We need the block that holds both motors and gear trains of a small two-wheeled toy drive. Datum: the wheel axis and the car's middle plane; x forward, y up, z to the right.

The right motor, a can of 10 (x) by 8 by 15, has its shaft at (13.6, 4.7), its front face at z = 4.2, and a nose 4 across and 0.8 long. Gears of 8.4 turn on 1 mm pins at (8.35, 3.44) and (3.36, 5.51), the second starting at z = 9.15. A gear of 10.2 sits on the wheel's shaft, whose 1.8 spigot ends at z = 4.4 and presses with up to 40 N. Gears lie between z = 7.1 and 13.1; a cover closes them at 13.2, screwed at (-7.4, 0) and (19, 0). The left side is all this turned half a turn about x.

Room: x = -9.5 to 21 at the axis, and 12 below it from x = 0 to 20. The pinions must stay in mesh when a wheel is held. 200,000 a year, greased, indoors.

The shafts run straight in this piece, so it is acetal, which slides well on steel. With 40 N on about 2 mm of the 1.8 spigot, the bore sees some 11 MPa.

Both sides are the same after half a turn, so the mould parts in the middle plane, and each half forms one gear chamber, one motor pocket and one set of bores.

Each motor is pushed in from the far side until its nose presses into its seat. Six ribs along 10 mm of the can bite at least 0.03, so that the can cannot rock and pull its pinion out of mesh. About 1.1 of wall remains between the two motors.

The pins are pressed into bores of 0.97, 2.2 deep for the first. The second gear sits higher, so its pin gets a boss and a bore 4.25 deep, of which some 3.9 grips below the lead-in; the boss is scalloped to clear the first gear. Two notches in the front wall let the motor leads out.

CAD program (CadQuery, mm):

```python
"""Gear case."""

import math
import cadquery as cq


def polar(r, angle):
    return cq.Vector(r * math.cos(math.radians(angle)), r * math.sin(math.radians(angle)), 0)


DRAFT = 0.6
SLOPE = math.tan(math.radians(DRAFT))
PILOT_D = 1.35
BOSS_D = 3.7
MODULE = 0.3
PINION_TEETH, WHEEL_TEETH, LAST_PINION_TEETH, OUTPUT_TEETH = 9, 27, 10, 33
STAGE, LAST_STAGE = MODULE * (PINION_TEETH + WHEEL_TEETH) / 2, MODULE * (LAST_PINION_TEETH + OUTPUT_TEETH) / 2
MOTOR_AT, FIRST_ANGLE = cq.Vector(13.6, 4.7, 0), 193.5
FIRST_AT = MOTOR_AT + polar(STAGE, FIRST_ANGLE)
SPREAD = math.degrees(math.acos((FIRST_AT.Length**2 + LAST_STAGE**2 - STAGE**2) / (2 * FIRST_AT.Length * LAST_STAGE)))
SECOND_AT = polar(LAST_STAGE, math.degrees(math.atan2(FIRST_AT.y, FIRST_AT.x)) + SPREAD)
CAN_D = 10
CAN_FLATS = 8
CAN_NOSE_D = 4
MOTOR_Z = 4.2
FLOOR_Z = 7
COVER_IN = 13.2
CASE_WALL = 1.15
LAYERS = (7.2, 9.15, 11.25)
CASE_CORNERS, CASE_CORNER_R = [(20, 10.2), (7, 11.15), (0, 11.15), (-6.9, 5.8)], 3.5
CASE_SCREWS = [(-7.4, 0), (19, 0)]
PIN_D = 1
PIN_Z = 4.8
PIN_PRESS = 0.03
SHAFT_D = 2
SPIGOT_D = 1.8
SHAFT_FROM = 4.4
SHAFT_RUN = 0.1
PRESS = 0.06
LIGHT_PRESS = 0.01
CRUSH = 0.03
CRUSH_D = 1


def cone(x, y, z0, z1, d0, d1):
    way = cq.Vector(0, 0, 1 if z1 > z0 else -1)
    return cq.Workplane(obj=cq.Solid.makeCone(d0 / 2, d1 / 2, abs(z1 - z0), cq.Vector(x, y, z0), way))


def post(x, y, tip, root, d):
    """A round boss or core pin, d across at its tip and drafted towards its root."""
    return cone(x, y, tip, root, d, d + 2 * abs(root - tip) * SLOPE)


def block(x, y, z0, z1, length, width):
    """A sharp-cornered rectangular core, drafted to widen from z0 up to z1."""
    wider = 2 * (z1 - z0) * SLOPE
    return (
        cq.Workplane(origin=(x, y, z0))
        .rect(length, width)
        .workplane(offset=z1 - z0)
        .rect(length + wider, width + wider)
        .loft(ruled=True)
    )


def rod(x, y, z0, z1, d):
    return cq.Workplane(origin=(x, y, min(z0, z1))).circle(d / 2).extrude(abs(z1 - z0))


def pilot(x, y, mouth, floor):
    """The cored hole for a thread-forming screw."""
    return post(x, y, floor, mouth, PILOT_D - 2 * SLOPE * abs(floor - mouth))


def case_outline(inset=0, z=0):
    """The case's outline, its corners rounded by an offset inwards and back out."""
    corners = CASE_CORNERS + [(x, -y) for x, y in CASE_CORNERS[::-1]]
    return (
        cq.Workplane(origin=(0, 0, z))
        .polyline(corners)
        .close()
        .offset2D(-CASE_CORNER_R)
        .offset2D(CASE_CORNER_R - inset)
    )


def shaft_seat(mouth, end, d=SHAFT_D - PRESS):
    """A bore on the axis with its lead-in."""
    way = 1 if end > mouth else -1
    return rod(0, 0, mouth, end, d).union(cone(0, 0, mouth, mouth + way * 0.3, d + 0.5, d))


def can_pocket(extra, x, y):
    """The drafted pocket for a motor's can, round with two flats."""
    return post(x, y, -MOTOR_Z, FLOOR_Z, CAN_D + 2 * extra).intersect(
        block(x, y, -MOTOR_Z, FLOOR_Z, 2 * CAN_D, CAN_FLATS + 2 * extra)
    )


def crush_ribs():
    """Six ribs grip a motor's can over its length, so that its pinion can't rock out of mesh."""
    out, top = CRUSH_D / 2 - CRUSH, FLOOR_Z - 1.2
    places = [(way * (CAN_D / 2 + out), 0) for way in (-1, 1)] + [(x, way * (CAN_FLATS / 2 + out)) for x in (-1.8, 1.8) for way in (-1, 1)]
    return [post(x, y, top, -MOTOR_Z, CRUSH_D).union(cone(x, y, top, top + 1, CRUSH_D, 0.2)) for x, y in places]


def case_hollow():
    """One side's gear chamber, with the motor's pocket and the lightening pocket that open into it."""
    deep = MOTOR_Z + FLOOR_Z
    behind = (
        case_outline(CASE_WALL + 0.2, -MOTOR_Z)
        .extrude(deep, taper=-DRAFT)
        .intersect(block(MOTOR_AT.x - CAN_D / 2 - 1.3 - 10, -0.7 - 10, -MOTOR_Z, FLOOR_Z, 20, 20))
        .cut(post(0, 0, FLOOR_Z, -MOTOR_Z, 2 * (2.4 - deep * SLOPE)))
    )
    hollow = case_outline(CASE_WALL, FLOOR_Z).extrude(COVER_IN - FLOOR_Z, taper=-DRAFT)
    for x, y in CASE_SCREWS:
        hollow = hollow.cut(post(x, y, COVER_IN, FLOOR_Z, BOSS_D - 0.3))
    # a boss carries the second gear, scalloped to clear the first
    boss = rod(SECOND_AT.x, SECOND_AT.y, FLOOR_Z, LAYERS[1] - 0.1, 3.4).cut(
        rod(FIRST_AT.x, FIRST_AT.y, FLOOR_Z, LAYERS[1], MODULE * (WHEEL_TEETH + 2))
    )
    hollow = hollow.cut(boss).union(behind).union(can_pocket(0.1, MOTOR_AT.x, -MOTOR_AT.y))
    for one in crush_ribs():
        hollow = hollow.cut(one.translate((MOTOR_AT.x, -MOTOR_AT.y, 0)))
    hollow = (
        hollow.union(rod(MOTOR_AT.x, MOTOR_AT.y, MOTOR_Z, FLOOR_Z, CAN_NOSE_D - LIGHT_PRESS))
        .union(shaft_seat(FLOOR_Z, SHAFT_FROM - 0.2, SPIGOT_D + SHAFT_RUN))
        .union(post(0, 0, 0.7, SHAFT_FROM, 1.4))
    )
    for at, mouth in ((FIRST_AT, FLOOR_Z), (SECOND_AT, LAYERS[1] - 0.1)):
        hollow = hollow.union(shaft_seat(mouth, PIN_Z, PIN_D - PIN_PRESS).translate(at))
    for x, y in CASE_SCREWS:
        hollow = hollow.union(pilot(x, y, COVER_IN, COVER_IN - 5))
    # way out for the leads
    leads = cq.Workplane(origin=(CASE_CORNERS[0][0] - 0.5, -MOTOR_AT.y, COVER_IN - 2.8)).box(
        3, 4, 2.8, centered=(True, True, False)
    )
    return hollow.union(leads)


hollow = case_hollow()
case = case_outline().extrude(COVER_IN, taper=DRAFT)
for x, y in CASE_SCREWS:
    case = case.union(post(x, y, COVER_IN, 0, BOSS_D - 0.3))
case = case.union(case.mirror("XY"))
case = case.cut(hollow).cut(hollow.rotate((0, 0, 0), (1, 0, 0), 180))

result = case
```
